Base of a small radio-controlled car; everything stands on it. Datum: floor under the rear axle's middle; x right, y forward, z up, mm.
- Two gear cases: 6.4 collars at y 0 and 155, z 32.5, carried at x ±27 and in the side walls; feet at (±18,44.8) and (±18,110.2), z 31; flat undersides below the motors at y 29.9 and 125.1, z 23.7.
- Cover: meets at z 32.5, over the collars; six 5 mm posts end at z 41, at (±40,−21.5), (±40,60), (±37.5,169.6), screwed from below.
- Board: underside z 42, holes (±24.5,90).
- Cell 14.5×53 at y 84.2 and its 8 mm connector at y 99.2, from below. Their door, 1.3 thick, slides 2.4 toward −x to hook in two 6 mm tabs at y 83 and 97; its M2.5 screw (35,90) goes into a 3.5×4 heat-set insert.
- Tank: rests at (±11.5,−5), z 42.2, 30 N.
- Tail panel: screws along y at x ±21, z 35.4.
- Speaker 27 mm (0,57.2); switch (−20,−1); lamp boards (±18,186); bumper screws (±27,180).

Wheel bosses start at x ±49. Wheel knock 50 N up, roof 100 N. One slide at most. 100,000 yearly.

Nearly every neighbour comes in from above or below, so the tray can be one ABS injection moulding with a vertical draw. Only the tail panel's two screw holes lie along the car, and they take the one slide.

Walls are 1.3 mm with 1° of draft. The belly lies at z 18.5. The battery bay is a box pushed up from it, 57 × 27 mm and 15 mm deep above the floor, and its roof also carries the board's posts. 

Each gear case sits on its feet, on two 1.6 mm saddles under the inner collars and on two 1.1 mm ribs under its motors. The outer collars lie in half-round notches in the side walls; a knock from below lifts them against the cover and presses the inner collars into the saddles.

The cover's screws go up hollow wells, 5.2 mm wide at the top, to a 1.5 mm web at z 39.5 to 41. Two cross-shaped posts carry the tank.

The model, in CadQuery:

```python
"""Tray."""

import math
import cadquery as cq

AXLE_Z = 32.5  # also where tray and cover meet
WHEELBASE = 155
WALL = 1.5
TRAY_WALL = 1.3  # tray and battery door
THIN_WALL = 1.2  # shell, cover and gear cases
DRAFT = 1.0
RIB_DRAFT = 0.6
CORNER_R, ROOT_R = 0.6, 0.3  # in the corners between walls, and at the roots of ribs and bosses
PILOT_D = 1.9
CLEAR_D = 2.6
BOSS_D = 5.0
HEAD_ROOM = 5.2
SMALL_PILOT_D = 1.4
INSERT_D = 3.5
INSERT_HOLE = 3.2
INSERT_L = 4.0
DOOR_EAR_H = 8.0
MODULE = 0.5
PINION_TEETH, SMALL_TEETH, LARGE_TEETH = 9, 10, 30
CENTRE_PLAY = 0.05
SECOND_Y = MODULE * (SMALL_TEETH + LARGE_TEETH) / 2 + CENTRE_PLAY
FIRST_Y = 2 * SECOND_Y
MOTOR_Y = FIRST_Y + MODULE * (PINION_TEETH + LARGE_TEETH) / 2 + CENTRE_PLAY
COLLAR_R = 3.2
SADDLE_X = 27.0
MOTOR_FLATS = 15.0
CASE_FEET = [(-18.0, 44.8), (18.0, 44.8)]
HALF_W, REAR_Y, NOSE_Y, NOSE_W, CORNER_Y = 48.3, -28.5, WHEELBASE + 36, 27.0, WHEELBASE + 14
BELLY_Z, TAIL_Z, STEP_Y, KEEL_Y, KEEL_W = 18.5, 27.8, -16.5, -14.0, 29.5
FLOOR_Z = BELLY_Z + TRAY_WALL
BULKHEAD_Y, BULKHEAD_H, DRAINS, DRAIN_D = 12.0, 2.6, [(-6.0, 7.0), (6.0, 7.0)], 2.5  # they keep the floor under the tank apart from the battery bay
WELLS, WELL_Z = [(s * x, y) for x, y in ((40.0, -21.5), (40.0, 60.0), (37.5, WHEELBASE + 14.6)) for s in (-1, 1)], 41.0  # four stand beside the axle bearings
BAY_W, BAY_Y, BAY_L, BAY_Z, DOOR_LAP, RECESS_DRAFT = 28.5, 90.0, 27.0, FLOOR_Z + 15, 1.8, 5.0
DOOR_SCREW_X, DOOR_SLIDE, DOOR_TABS, DOOR_TAB_W = 35.0, 2.4, (-7.0, 7.0), 6.0
CELL_D, CELL_L, CELL_X, CELL_Y, CELL_PLAY = 14.5, 53.0, 1.3, 84.2, 0.4  # 14500 cell in its sleeve
LINK_Y = 99.2
LINK_W = 8.0
LINK_H = 6.0
LINK_L = 16.0
LEAD_HOLE, LEAD_HOLE_W, LEAD_HOLE_L = (-22.6, 98.6), 5.8, 8.6  # the finished lead goes through it with its JST XH plug
RELIEF_PEGS = [(-13.0, 94.8), (-10.2, 87.0), (-13.8, 81.0)]  # the battery lead winds through them, so that no pull reaches its plug
SPEAKER_Y = 57.2
SPEAKER_D = 27.0
SPEAKER_Z = 20.8
SWITCH_AT = (-20.0, -1.0)
SWITCH_Z = 25.0
SWITCH_HOLES = 15.0
SWITCH_TRAVEL = 3.0
CAP_W = 8.0
CAP_L = 5.0
BUMPER_SCREWS = [(-27.0, NOSE_Y - 11), (27.0, NOSE_Y - 11)]
HEADLAMP_X, LAMP_BOARD_Y, LAMP_BOARD = 18.0, NOSE_Y - 5, (12.0, 13.0, 1.0)
BOARD_Y = 90.0
BOARD_Z = 42.0
BOARD_HOLES = [(-24.5, 0.0), (24.5, 0.0)]
REAR_ROW = -22.0
LED_D = 3.0
PANEL_SCREWS = [(-21.0, 35.4), (21.0, 35.4)]
PANEL_WELL_Y = -26.5
TANK_Z = 42.2
TANK_REST_X = 11.5  # two posts under the filler take the thumb that pushes the plug in
NECK_Y = -5.0


def point(axis, u, v, w):
    """A point of a sketch across that axis: (y, z) across x, (x, z) across y, (x, y) across z."""
    return {"x": (w, u, v), "y": (u, w, v), "z": (u, v, w)}[axis]


def ring(axis, points, at):
    return [point(axis, u, v, at) for u, v in points]


def rect(u0, u1, v0, v1):
    return [(u0, v0), (u1, v0), (u1, v1), (u0, v1)]


def flipped(points, side):
    return [(side * u, v) for u, v in points]


def both_sides(half):
    return half + [(-u, v) for u, v in reversed(half) if u]


def lean(height, draft=DRAFT):
    return abs(height) * math.tan(math.radians(draft))


def inset(points, by):
    """The polygon with each side moved inward."""
    corners = [cq.Vector(*p) for p in points]
    way = math.copysign(1, sum(a.cross(b).z for a, b in zip(corners, corners[1:] + corners[:1])))
    normals = [cq.Vector(0, 0, way).cross(b - a).normalized() for a, b in zip(corners, corners[1:] + corners[:1])]
    moved = [p + (m + n) * (by / (1 + m.dot(n))) for p, m, n in zip(corners, normals[-1:] + normals, normals)]
    return [(p.x, p.y) for p in moved]


def pad(axis, points, start, end, draft=0.0):
    """The polygon extruded from start to end, narrowing by the draft."""
    low = ring(axis, points, start)
    high = ring(axis, inset(points, lean(end - start, draft)), end)
    sides = [(low[k - 1], low[k], high[k], high[k - 1]) for k in range(len(low))]
    faces = [cq.Face.makeFromWires(cq.Wire.makePolygon(p, close=True)) for p in (low, high, *sides)]
    return cq.Solid.makeSolid(cq.Shell.makeShell(faces))


def boss(axis, at, d, start, end, draft=0.0):
    """A round of diameter d at start, narrowing by the draft toward end."""
    origin, way, length = cq.Vector(*point(axis, *at, start)), cq.Vector(*point(axis, 0, 0, end - start)), abs(end - start)
    if draft:
        return cq.Solid.makeCone(d / 2, d / 2 - lean(length, draft), length, origin, way)
    return cq.Solid.makeCylinder(d / 2, length, origin, way)


def pilot(axis, at, start, end, d=PILOT_D, draft=RIB_DRAFT):
    """A cored hole with a lead-in at its mouth."""
    return boss(axis, at, d, start, end, draft).fuse(boss(axis, at, d + 0.6, start, start + math.copysign(0.4, end - start), 45))


def group(*shapes):
    """The shapes on one stack, to be joined or cut together."""
    return cq.Workplane().newObject(shapes)


def inside_corners(part, where=lambda middle: True):
    """The edges at which the part's faces meet in a hollow crease, chosen by where their middles lie."""
    body, normals, corners = part.val(), {}, []
    for face in part.faces().vals():
        for edge in face.Edges():
            middle = edge.positionAt(0.5)
            if where(middle):
                normal, key = face.normalAt(middle), hash(edge)
                if key in normals and normal.cross(normals[key]).Length > 0.2:
                    # beside a hollow crease this way leads into the material, beside a ridge out of it
                    across = (normal - normals[key]).normalized()
                    if body.isInside(middle + across * 0.005):
                        corners.append(edge)
                normals[key] = normal
    return corners


PLAN = both_sides([(HALF_W, REAR_Y), (HALF_W, CORNER_Y), (NOSE_W, NOSE_Y)])
INSERT_Z = BELLY_Z + DOOR_EAR_H


def tray_body(wall):
    """The tray's outside, or with wall its room."""
    side_view = [(REAR_Y - 9, 60), (REAR_Y - 9, TAIL_Z), (STEP_Y, TAIL_Z), (KEEL_Y, BELLY_Z), (NOSE_Y + 9, BELLY_Z), (NOSE_Y + 9, 60)]
    section = both_sides([(HALF_W - 3, BELLY_Z - 0.5), (HALF_W + 2, BELLY_Z + 4.5), (HALF_W + 2, 60)])
    body = pad("z", inset(PLAN, wall), AXLE_Z, BELLY_Z - 1, DRAFT)
    body = body.intersect(pad("x", inset(side_view, wall), -60, 60)).intersect(pad("y", inset(section, wall), -40, 210))
    for s in (-1, 1):
        ramp = pad("x", inset([(-20, 23.9), (10, 15.8), (-20, 10)], -wall), 0, s * 70)
        flank = flipped([(KEEL_W - 4, BELLY_Z - 4), (KEEL_W + 14, BELLY_Z + 14), (60, BELLY_Z + 14), (60, BELLY_Z - 4)], s)
        body = body.cut(ramp.intersect(pad("y", inset(flank, -wall), -30, 20)))
    return body.clean()


def bay(wall):
    """The battery bay with the recess for its door, or with wall the walls round them."""
    y0, y1 = BAY_Y - BAY_L / 2, BAY_Y + BAY_L / 2
    low, top = BELLY_Z + wall / 3, INSERT_Z + wall
    recess = rect(-BAY_W - DOOR_LAP, BAY_W + DOOR_LAP + DOOR_SLIDE, y0 - DOOR_LAP, y1 + DOOR_LAP)
    ear_x0, ear_x1 = BAY_W + 3, DOOR_SCREW_X + DOOR_SLIDE
    d_low, d_top = (8.4 + 2 * (wall - lean(z - BELLY_Z)) for z in (low, top))
    ear = (
        cq.Workplane("XY", origin=((ear_x0 + ear_x1) / 2, BAY_Y, low))
        .slot2D(ear_x1 - ear_x0 + d_low, d_low)
        .workplane(offset=top - low)
        .slot2D(ear_x1 - ear_x0 + d_top, d_top)
        .loft(ruled=True)
    )
    if wall:
        ear = ear.cut(pad("z", rect(0, BAY_W + 0.5, 0, 200), 0, 50))
    return (
        group(pad("z", inset(rect(-BAY_W, BAY_W, y0, y1), -wall), low, BAY_Z + wall, DRAFT))
        .union(group(pad("z", inset(recess, -wall), FLOOR_Z + wall, low, -RECESS_DRAFT)))
        .union(ear)
    )


def inside_bay(at):
    return abs(at.x) < BAY_W and abs(at.y - BAY_Y) < BAY_L / 2 and FLOOR_Z < at.z < BAY_Z + 0.1


def bay_ribs():
    """Ribs under the bay's roof that hold the cell, and the socket of its lead."""
    side, end, low = CELL_Y + CELL_D / 2 + CELL_PLAY, CELL_X - CELL_L / 2 - CELL_PLAY, FLOOR_Z + 3
    ribs = [pad("z", rect(x - 3, x + 3, side, side + 1.2), BAY_Z, BAY_Z - 9, RIB_DRAFT) for x in (-19, 21.5)]
    ribs.append(pad("z", rect(-BAY_W - 0.5, end, CELL_Y - 0.6, CELL_Y + 0.6), BAY_Z, BAY_Z - 9, RIB_DRAFT))
    inner, ends = LINK_Y - LINK_W / 2 - 0.1, (-0.8, LINK_L + 0.8)
    ribs.append(pad("z", rect(*ends, inner - 1.2, inner), BAY_Z, low, RIB_DRAFT))
    ribs.append(pad("z", rect(2, LINK_L - 2, LINK_Y - 0.6, LINK_Y + 0.6), BAY_Z, FLOOR_Z + LINK_H + 0.2, RIB_DRAFT))
    ribs += [pad("z", rect(x - 0.65, x + 0.65, inner - 1.3, inner + 1.0), BAY_Z, low, RIB_DRAFT) for x in ends]
    return ribs


def tab_windows():
    return [pad("z", rect(-BAY_W - DOOR_LAP - 2.4, -BAY_W + 1, BAY_Y + y - DOOR_TAB_W / 2 - 0.3, BAY_Y + y + DOOR_TAB_W / 2 + 0.3), FLOOR_Z, FLOOR_Z + 1.8) for y in DOOR_TABS]


def well_floor(y):
    return TAIL_Z if y < STEP_Y else BELLY_Z


def screw_wells():
    return [boss("z", (x, y), HEAD_ROOM, WELL_Z - WALL, well_floor(y) - 1, -DRAFT) for x, y in WELLS]


def split_notches():
    """Where tray and cover clasp the axle bearings, and let the headlamps through."""
    return [*(boss("x", (y, AXLE_Z), 2 * COLLAR_R, s * (HALF_W - 3), s * (HALF_W + 1)) for s in (-1, 1) for y in (0, WHEELBASE)),
            *(boss("y", (s * HEADLAMP_X, AXLE_Z), LED_D + 0.5, NOSE_Y - 3, NOSE_Y + 1) for s in (-1, 1))]


def switch_screws():
    return [(SWITCH_AT[0], SWITCH_AT[1] + s * SWITCH_HOLES / 2) for s in (-1, 1)]


def case_feet():
    return CASE_FEET + [(-x, WHEELBASE - y) for x, y in CASE_FEET]


def bumper_pilots():
    return [pilot("z", at, BELLY_Z, BELLY_Z + 7.2) for at in BUMPER_SCREWS]


def door_pilot():
    """The insert's hole, with room beyond it for the melt and the screw's tip."""
    return boss("z", (DOOR_SCREW_X, BAY_Y), INSERT_HOLE, INSERT_Z, INSERT_Z + INSERT_L + 1.2)


def panel_pilots():
    return [boss("y", at, SMALL_PILOT_D, PANEL_WELL_Y + WALL, PANEL_WELL_Y + 6.8, RIB_DRAFT) for at in PANEL_SCREWS]


root, (sx, sy), (wide, high, thick) = FLOOR_Z - 0.5, SWITCH_AT, LAMP_BOARD
tray = group(tray_body(0)).cut(group(tray_body(TRAY_WALL)))
tray = tray.newObject(inside_corners(tray)).fillet(CORNER_R)
bulkhead = pad("z", rect(-HALF_W, HALF_W, BULKHEAD_Y - 0.5, BULKHEAD_Y + 0.5), root, FLOOR_Z + BULKHEAD_H, RIB_DRAFT)
tray = tray.union(group(bulkhead.intersect(tray_body(TRAY_WALL / 2))))
# wells for the cover's screws; posts and saddles for the gear cases
tray = tray.union(group(*(boss("z", (x, y), HEAD_ROOM + 2.6, WELL_Z + 1, well_floor(y) + 1, -DRAFT) for x, y in WELLS)))
tray = tray.union(group(*(boss("z", at, BOSS_D, AXLE_Z - WALL, root, -DRAFT) for at in case_feet())))
tray = tray.union(group(*(
    pad("z", rect(x - 0.55, x + 0.55, y - 6, y + 6), root, AXLE_Z - MOTOR_FLATS / 2 - 0.1 - THIN_WALL, DRAFT)
    for x in (-SADDLE_X, SADDLE_X) for y in (MOTOR_Y, WHEELBASE - MOTOR_Y))))
tray = tray.union(group(*(
    pad("z", rect(x - 0.8, x + 0.8, y - 6, y + 6), root, AXLE_Z - 1, RIB_DRAFT).cut(boss("x", (y, AXLE_Z), 2 * COLLAR_R, x - 1, x + 1))
    for x in (-SADDLE_X, SADDLE_X) for y in (0, WHEELBASE))))
# cross-shaped posts under the tank
tray = tray.union(group(*(
    pad("z", rect(x - u, x + u, NECK_Y - v, NECK_Y + v), root, TANK_Z, RIB_DRAFT)
    for x in (-TANK_REST_X, TANK_REST_X) for u, v in ((0.7, 3), (2.4, 0.7)))))
# battery bay, with the board's posts on its roof
tray = tray.union(bay(TRAY_WALL))
tray = tray.union(group(boss("z", (DOOR_SCREW_X, BAY_Y), 2 * INSERT_D, INSERT_Z + INSERT_L + 2.5, INSERT_Z, -DRAFT)))
tray = tray.union(group(*(boss("z", (x, BOARD_Y + y), BOSS_D, BOARD_Z, BAY_Z, -DRAFT) for x, y in BOARD_HOLES)))
for x in (-18.7, 18.7):
    tray = tray.union(group(
        pad("z", rect(x - 0.7, x + 0.7, BOARD_Y + REAR_ROW, BAY_Y - BAY_L / 2 - 0.5), root, BOARD_Z, RIB_DRAFT),
        pad("z", rect(x - 0.6, x + 0.6, BAY_Y + 11, BAY_Y + 14), BAY_Z, BOARD_Z, RIB_DRAFT)))
tray = tray.union(group(*(boss("z", at, 3, BAY_Z, BOARD_Z - 0.3, DRAFT) for at in RELIEF_PEGS)))
# speaker seat, posts for the power switch, lugs for the tail panel, bosses for the bumper, holders for the lamp boards
tray = tray.union(group(boss("z", (0, SPEAKER_Y), SPEAKER_D + 2.8, root, SPEAKER_Z + 2.5, DRAFT)))
tray = tray.union(group(*(boss("z", at, 3.8, SWITCH_Z, root, -DRAFT) for at in switch_screws())))
tray = tray.union(group(*(pad("z", rect(x - 1.85, x + 1.85, PANEL_WELL_Y + WALL, PANEL_WELL_Y + 8), TAIL_Z + 1, z + 2.2, RIB_DRAFT) for x, z in PANEL_SCREWS)))
tray = tray.union(group(*(boss("z", at, BOSS_D, BELLY_Z + 8.4, root, -DRAFT) for at in BUMPER_SCREWS)))
tray = tray.union(group(*(
    pad("z", rect(x + s * wide / 2 - 0.9, x + s * wide / 2 + 0.9, LAMP_BOARD_Y - 1.6, NOSE_Y - 0.9), root, AXLE_Z, RIB_DRAFT)
    for x in (-HEADLAMP_X, HEADLAMP_X) for s in (-1, 1))))
tray = tray.newObject(inside_corners(tray)).fillet(ROOT_R)
# the bay's hollow and its ribs
tray = tray.cut(bay(0))
tray = tray.newObject(inside_corners(tray, inside_bay)).fillet(CORNER_R)
tray = tray.union(group(*bay_ribs()))
tray = tray.cut(group(door_pilot(), *tab_windows()))
tray = tray.cut(
    cq.Workplane("XY", origin=(*LEAD_HOLE, BAY_Z - CORNER_R))
    .box(LEAD_HOLE_W, LEAD_HOLE_L, TRAY_WALL + CORNER_R, centered=(True, True, False))
)
# each well has a socket for the cover's post
tray = tray.cut(group(*screw_wells()))
tray = tray.cut(group(*(boss("z", at, CLEAR_D, WELL_Z - WALL, WELL_Z).fuse(boss("z", at, BOSS_D + 0.3, WELL_Z, WELL_Z + 1, -10)) for at in WELLS)))
tray = tray.cut(group(*(pilot("z", at, AXLE_Z - WALL, FLOOR_Z + 1) for at in case_feet())))
tray = tray.cut(group(*(pilot("z", (x, BOARD_Y + y), BOARD_Z, BAY_Z + TRAY_WALL) for x, y in BOARD_HOLES)))
tray = tray.cut(group(*(pilot("z", at, SWITCH_Z, FLOOR_Z - 0.3, SMALL_PILOT_D) for at in switch_screws())))
tray = tray.cut(group(*panel_pilots(), *bumper_pilots()))
# drains, speaker grille, and slots for the switch and the lamp boards
tray = tray.cut(group(*(boss("z", at, DRAIN_D, BELLY_Z, FLOOR_Z) for at in DRAINS)))
tray = tray.cut(group(
    boss("z", (0, SPEAKER_Y), SPEAKER_D + 0.3, SPEAKER_Z, SPEAKER_Z + 3, -DRAFT),
    boss("z", (0, SPEAKER_Y), SPEAKER_D - 3, FLOOR_Z, SPEAKER_Z)))
tray = tray.cut(
    cq.Workplane("XY", origin=(0, SPEAKER_Y, BELLY_Z))
    .pushPoints([(4 * i, 4 * j) for i in range(-2, 3) for j in range(-2, 3) if abs(i * j) < 4])
    .circle(0.9)
    .extrude(TRAY_WALL)
)
tray = tray.cut(
    cq.Workplane("XY", origin=(sx, sy, BELLY_Z))
    .rect(CAP_W + 0.5, CAP_L + SWITCH_TRAVEL + 0.6)
    .extrude(TRAY_WALL)
)
tray = tray.cut(group(*(
    pad("z", rect(x - wide / 2 - 1.5, x + wide / 2 + 1.5, LAMP_BOARD_Y - 0.12, LAMP_BOARD_Y + thick + 0.12), AXLE_Z - high / 2, AXLE_Z, -RIB_DRAFT)
    for x in (-HEADLAMP_X, HEADLAMP_X))))
tray = tray.cut(group(*split_notches()))

result = tray
```
